- Job: fill the space between the front and back cards of a toy easel, so that the wires between them are enclosed and can be glued.
- Wires: three parallel strands of 1.5 mm wire, 4.5 mm apart between centres. The middle and near strands join in a hairpin whose top is 45 mm above the easel's foot. All three leave downward.
- Front card: a panel from 11.5 to 59 mm above the foot, reaching 17 mm to the far side of the middle strand and 15 mm to the near side. The spacer must not show from the front.
- Assembly: the glued cards slide down over the wires from above.
- Both cards must lie flat against wires and spacer alike.
- 200 a year, indoors.

To let both cards lie flat, the spacer must be exactly as thick as the wire, so I use 1.5 mm white mount board. It is laser-cut, with every cut going straight through.

The shape is an arch, open at the bottom so that it can slide down over the strands. Three strands at 4.5 mm pitch span 10.5 mm. The opening is 10.6 mm wide, which locates the cards sideways on the wires. It ends 0.75 mm above the hairpin, leaving room for glue.

The outline is 17 mm wide, centred on the middle strand, and runs from 13 to 50 mm above the foot. It stays inside the panel on every side. That leaves side bars 3.2 mm wide and a top bar 4.25 mm high, enough for a glue face and stiff enough to handle.

The part in CadQuery (millimetres):

```python
"""Spacer card. Mount board as thick as the wire, cut out round the three strands behind the card."""

import cadquery as cq

WIRE_D, WIRE_BEND, WIRE_HOLE = 1.5, 2.25, 1.6
BACKING_W = 17
BACKING_TOP = 50
SPACER_Y = 13  # easel card, spacer and backing card form a pocket in which the wires are glued
SPINE_TOP = 42

upright = (True, False, False)
card = cq.Workplane("XY", origin=(0, SPACER_Y, 0)).box(
    BACKING_W, BACKING_TOP - SPACER_Y, WIRE_D, centered=upright
)
cutout = cq.Workplane("XY", origin=(0, SPACER_Y, 0)).box(
    4 * WIRE_BEND + WIRE_HOLE, SPINE_TOP + WIRE_BEND + WIRE_D - SPACER_Y, WIRE_D, centered=upright
)

result = card.cut(cutout)
```
